- Forms one end half of the rim round a load platform. Two equal halves meet at mid-length.
- Datum: the platform's centre.
- Four cross bars, 26.9 mm round, end in the rim's long sides at 90 and 270 mm fore and aft. Together they carry 2,000 N, spread evenly.
- Round sleeves support the rim from below. One crosses under each long side 182 mm from the centre; two more run fore and aft under the end, 122 mm each side of the centre line, out to 506 mm.
- Sliding rails outside limit the rim's outer edge to 260 mm sideways and 520 mm endways.
- People lean on it and lift loads over it, so it needs smooth corners.
- 600 halves a year, used outdoors.

A round tube gives a smooth edge, and bending it avoids mitred corners. Each half is one length of 26.9 x 1.5 mm S235 tube with two right-angle bends. The radius is 54 mm, twice the diameter, which a draw bender makes without wrinkles.

The centre lines lie 237 mm to the side and 500 mm to the end. The outer edges are then at 250 and 513 mm, inside the rails, and the end still rests on the sleeves that reach 506 mm.

Each bar end brings 250 N. Between the sleeves this gives 250 N x 92 mm = 23 N m, or 23,000 / 720 = 32 MPa, so a 1.5 mm wall is enough.

The halves are butt-welded in the middle of the long sides, on straight tube and clear of the bars. A half needs a blank of only 1.43 m, and an error in one bend doesn't add up round four corners.

CAD program (CadQuery, mm):

```python
"""Bed bow. Two of these, butt-welded, make the ring round the bed."""

import cadquery as cq

HOOP_WALL = 1.5
PIPE_D = 26.9
PIPE_R = 54
RING_X, RING_Y = 500, 237
wall = HOOP_WALL

path = (
    cq.Workplane("XY")
    .moveTo(0, -RING_Y)
    .lineTo(RING_X - PIPE_R, -RING_Y)
    .tangentArcPoint((RING_X, -RING_Y + PIPE_R), relative=False)
    .lineTo(RING_X, RING_Y - PIPE_R)
    .tangentArcPoint((RING_X - PIPE_R, RING_Y), relative=False)
    .lineTo(0, RING_Y)
)

bent = (
    cq.Workplane("YZ", origin=(0, -RING_Y, 0))
    .circle(PIPE_D / 2)
    .circle(PIPE_D / 2 - wall)
    .sweep(path)
)

result = bent
```
